When a drone is packed, each folded arm lies beside the next arm's joint and must not swing out in the van. A catch on that joint holds it. It is worked by hand, without tools, and stays on the aircraft.

- Pivot: a vertical M4 screw through two ears of 14 mm diameter. Ears and spring washer together are 39 mm high, centred on the arm plane.
- Folded arm: a horizontal tube, 35 mm in diameter, in the same plane. Its axis passes 48.8 mm from the pivot, square to the catch.
- The arm pulls away with about 26 N when the aircraft is tilted.
- The catch swings from -6 to 190 degrees and must clear the ears all the way.
- It is used every working day, outdoors.
- 12,000 a year.

A catch that closes by hand and needs no second part is a spring clip. PA6-GF30 is stiff and still bends enough. I mould the hook on its side, so that the glass fibres run along the jaws that flex.

Two jaws reach over and under the tube. Their inner radius is 17.2 mm, 0.3 mm less than the tube's, so they press on it. They go 38 degrees past its crown, and each has to open by about 3.3 mm more to let it pass. I expect 60 to 80 N of hold against the 26 N pull, to be checked on first mouldings. Flared lips guide the tube in.

Two 4 mm pads sit above and below the ears. The web that joins them stands 10.5 mm from the pivot, 3.5 mm clear of the ears. It is cored from both sides to a 3 mm middle wall, so that it doesn't sink.

The model, in CadQuery:

```python
"""Hook."""

import math
import cadquery as cq

DRAFT = 1
CLOSE = 4.2  # the close hole of an M4 that works in shear
TUBE_D = 35
FRAME_H = 28
HOOK_Z = 19.5
HOOK_W = 14
HOOK_T = 4
HOOK_SADDLE = 48.8
HOOK_WEB, HOOK_DIP, HOOK_JAW = (10.5, 17), (-29, 10.5), (5.6, 3.4)  # jaw: thickness at the dip and over the saddle
HOOK_GRIP, HOOK_LIP, HOOK_FLARE = 0.3, 128, (7, 30)  # each jaw presses on the tube, reaches 38 degrees past its crown and flares: length, angle
HOOK_CORE = ((-12.7, 20.3), (-14, 20.3), (-25.5, 15), (-25.5, 13), (-19, 12), (-14.8, 6))  # a pocket in each side


def polar(r, angle, aside=0):
    """The point r out along a direction, and aside to its left."""
    c, s = math.cos(math.radians(angle)), math.sin(math.radians(angle))
    return (r * c - aside * s, r * s + aside * c)


def flip(point):
    """The same point on the other jaw."""
    return (point[0], -point[1])


def drafted(wire, height, taper):
    """A solid from a wire along z that narrows with sharp corners."""
    end = wire.offset2D(-abs(height) * math.tan(math.radians(taper)), "intersection")[0]
    return cq.Workplane(obj=cq.Solid.makeLoft([wire, end.translate(cq.Vector(0, 0, height))], True))


def hook_outline():
    """The hook from the side, about its pivot: two pads, a web, and two jaws that spring over the neighbour's folded tube."""
    def jaw(angle, out=0):
        x, z = polar(TUBE_D / 2 - HOOK_GRIP + out, angle)
        return (x - HOOK_SADDLE, z)

    (back, throat), (dip_x, dip_z), (dip_t, saddle_t) = HOOK_WEB, HOOK_DIP, HOOK_JAW
    lip, flare = jaw(HOOK_LIP), polar(*HOOK_FLARE)
    tip, heel = (lip[0] - flare[0], lip[1] + flare[1]), jaw(HOOK_LIP - 8, saddle_t - 0.4)
    nose = (tip[0] + 0.8, tip[1] + 2.4)
    shoulder, dip, corner = (-back - 2, HOOK_Z + HOOK_T), (dip_x, dip_z + dip_t), (-throat, dip_z - 1)
    pad = [(-back, HOOK_Z), (HOOK_W, HOOK_Z), (HOOK_W, HOOK_Z + HOOK_T), shoulder, dip]
    wire = (
        cq.Workplane("XY")
        .polyline([*pad, jaw(55, saddle_t + 0.6)])
        .threePointArc(jaw(90, saddle_t), heel)
        .polyline([nose, tip, lip], includeCurrent=True)
        .threePointArc(jaw(90), jaw(45))
        .polyline([HOOK_DIP, corner, flip(corner), flip(HOOK_DIP), flip(jaw(45))], includeCurrent=True)
        .threePointArc(flip(jaw(90)), flip(lip))
        .polyline([flip(tip), flip(nose), flip(heel)], includeCurrent=True)
        .threePointArc(flip(jaw(90, saddle_t)), flip(jaw(55, saddle_t + 0.6)))
        .polyline([flip(p) for p in reversed(pad)], includeCurrent=True)
        .close()
        .val()
    )
    outline = cq.Face.makeFromWires(wire)
    for point, radius in ((corner, 7), (dip, 10), (shoulder, 5), (lip, 2), (HOOK_DIP, 5), ((-back, HOOK_Z), 1)):
        vertices = [
            min(outline.Vertices(), key=lambda v: (v.Center() - cq.Vector(*p)).Length)
            for p in (point, flip(point))
        ]
        outline = outline.fillet2D(radius, vertices)
    return outline.outerWire()


def hook_moulding():
    outline = hook_outline()
    tip = outline.BoundingBox().xmin
    core = (
        cq.Workplane("XY", origin=(0, 0, HOOK_W / 2))
        .polyline([*HOOK_CORE, *[flip(p) for p in reversed(HOOK_CORE)]])
        .close()
        .val()
    )
    slot = (
        cq.Workplane("XY")
        .center((tip + 0.5 + HOOK_W / 2) / 2, 0)
        .slot2D(HOOK_W / 2 - tip - 0.5, HOOK_W + 0.4)
        .extrude(FRAME_H, both=True)
    )
    return (
        drafted(outline, HOOK_W / 2, 0.6)
        .cut(drafted(core, -(HOOK_W / 2 - 1.5), DRAFT))
        .rotate((0, 0, 0), (1, 0, 0), 90)
        .mirror("XZ", union=True)
        .intersect(slot)
    )


result = hook_moulding().cut(cq.Workplane("XY").circle(CLOSE / 2).extrude(FRAME_H, both=True))
```
